To tighten the drive chain, the rear axle is pulled back in slots and then clamped. I need the piece that links the axle to its draw bolt, one at each end of each axle: 240 a year.

From the axle's middle position: the M16 axle passes through your piece and moves 8 mm forward or back. An M6 bolt lies square to it, 5 mm off the frame's face, and comes from a block whose near face is 56 mm behind. The bolt's tip stays 25 mm behind the middle position, and turning the bolt must draw the axle. The piece is clamped flat in a 10 mm space. Worst pull is 3.6 kN. Wet and dirty.

It is a flat eye cut from 10 mm S235 plate, which fills the clamped space and puts the M6 thread in the middle of its thickness. The eye is 38 mm across with a 16.5 mm hole, and tapers to a tail 14 mm wide that ends 42 mm from the hole's centre.

The tail's length comes from the travel. With the axle fully back, the tail stands 6 mm short of the block and the bolt reaches 25 mm into it, so the thread is 26 mm deep. Fully forward, 9 mm of thread still holds, one and a half diameters.

At the tail, 14 × 10 less the M6 hole leaves 112 mm², so 3.6 kN gives 32 MPa. Beside the axle it is 17 MPa.

Laser cutting gives the outline; only the thread needs another set-up. Tumbling takes off the edges and zinc keeps rust away.

CAD program (CadQuery, mm):

```python
"""Tug eye."""

import cadquery as cq

TUG_T = 10
TUG_TAIL = 42

tail = (
    cq.Workplane("XY")
    .polyline([(-TUG_TAIL, -7), (-8, -17), (-8, 17), (-TUG_TAIL, 7)])
    .close()
    .extrude(TUG_T)
    .edges("|Z and <X")
    .fillet(3)
)

# M6 thread, 26 deep, drilled three pitches deeper
tapped_hole = (
    cq.Workplane("XY", origin=(-TUG_TAIL, 0, TUG_T / 2))
    .polyline([(-1, 0), (-1, 3), (26, 3), (26, 2.5), (29, 2.5), (30.5, 0)])
    .close()
    .revolve(360, (0, 0, 0), (1, 0, 0))
)

eye = (
    cq.Workplane("XY")
    .circle(19)
    .extrude(TUG_T)
    .union(tail)
    .cut(cq.Workplane("XY").circle(16.5 / 2).extrude(TUG_T))
    .cut(tapped_hole)
)

result = eye
```
